This piece ends a robot's forearm tube and plugs into the wrist. 120 a year. Distances run along the common axis from the wrist socket's rim, in mm.

- Wrist socket: bore 108, 14 deep, outside 120 at its neck. Eight countersunk M4 screws come in radially 8 below the rim, with a 4 dowel midway between two of them.
- A visible seam of 1 stays between rim and shoulder.
- Forearm tube: outside 106, bored to 99.2 for a depth of 82; its end lies 31 from the rim. It is bonded on with a glue line of 0.1, and two opposite 6 pins, 17 inside its end, lie in line with the dowel.
- A flat-sided cable plug, 13 × 11, passes through.
- Bending reaches 260 N m when the wrist works at its peak.

All the fits share one axis, so the sleeve is turned from hollow 6061-T6 bar, 125 mm long with a 90 mm bore throughout. The cable plug passes easily, and the weight at the arm's end stays low.

The wrist's spigot is 107.9 mm across. Its 9 mm wall gives the M4 screws full threads, drilled right through. The shoulder is 120 mm across like the wrist's neck, then tapers over 12 mm to 108 mm, close to the tube.

Inside the tube a spigot of 99.0 mm runs for 80 mm, which leaves the 0.1 mm glue line. At its root the wall is 4.5 mm: 260,000 / 30,200 mm³ = 8.6 MPa.

The pin holes are reamed with the dowel hole as their reference, since they decide how wrist and forearm line up. Both spigots stay free of paint.

The part in CadQuery (millimetres):

```python
"""Wrist sleeve. The forearm's end: it has the spigot of a wrist hub.
z = 0 is the shoulder's face toward the wrist. The wrist socket's rim lies at z = -1, and the forearm tube toward +z."""

import cadquery as cq

LEAD_IN = 0.5
WIDE_SLIP = 0.1
SEAM = 1  # between the two links of a joint

# the wrist joint
barrel = 122
hub = 108  # spigot of the output hub
hub_length = 14
cross_screws = (4, 12, 8)  # thread, length, count
cross_at = 8  # from the socket's rim
dowel = (4, 10)  # the diamond pin that clocks the hub

BAND = 1.5
FORE_TUBE = (106, 4, 90, 80)
FORE_END, FORE_END_LENGTH = 120, 30
TUBE_SEAT = 1.2
BOND, TUBE_PIN, TUBE_PINS_AT = 0.2, (6, 8), 17  # play of a spigot in its bored seat; the two pins that clock it, and their distance from the tube's end


def profile(*corners):
    """Half the section of a turned piece, from corners (diameter, z) or (diameter, z, chamfer)."""
    points, out = [cq.Vector(c[0] / 2, c[1]) for c in corners], []
    for k, (corner, p) in enumerate(zip(corners, points)):
        sides = (points[k - 1], points[(k + 1) % len(points)])
        out += [p + (q - p).normalized() * corner[2] for q in sides] if len(corner) > 2 else [p]
    return cq.Workplane("XZ").polyline(out).close()


def drilled(body, diameter, count, z, d, depth, start=0):
    """Radial holes, drilled inward from places round a cylinder."""
    drill = cq.Workplane("YZ", origin=(diameter / 2, 0, z)).circle(d / 2).extrude(-depth)
    for k in range(count):
        body = body.cut(drill.rotate((0, 0, 0), (0, 0, 1), start + k * 360 / count))
    return body


tube, wall, bore, lap = FORE_TUBE
low, top = -SEAM - hub_length, FORE_END_LENGTH
band_seat = barrel - 2 - 2 * BAND
spigot = tube - 2 * wall + TUBE_SEAT - BOND

part = profile(
    (bore, low, LEAD_IN),
    (hub - WIDE_SLIP, low, LEAD_IN),
    (hub - WIDE_SLIP, 0),
    (FORE_END, 0, LEAD_IN),
    (FORE_END, top - 12),
    (tube + 2, top),
    # what enters the tube from the shoulder
    (spigot, top, LEAD_IN),
    (spigot, top + lap, LEAD_IN),
    (bore, top + lap, LEAD_IN),
).revolve(360, (0, 0), (0, 1))

part = drilled(part, hub, cross_screws[2], -SEAM - cross_at, cross_screws[0], (hub - bore) / 2 + 0.5, start=180 / cross_screws[2])
# The pin between two cross screws, which clocks the hub in its socket.
part = drilled(part, band_seat, 1, -SEAM - cross_at, dowel[0], (band_seat - bore) / 2 + 0.5)
part = drilled(part, tube, 2, top + TUBE_PINS_AT, TUBE_PIN[0], (tube - bore) / 2 + 0.5)

result = part
```
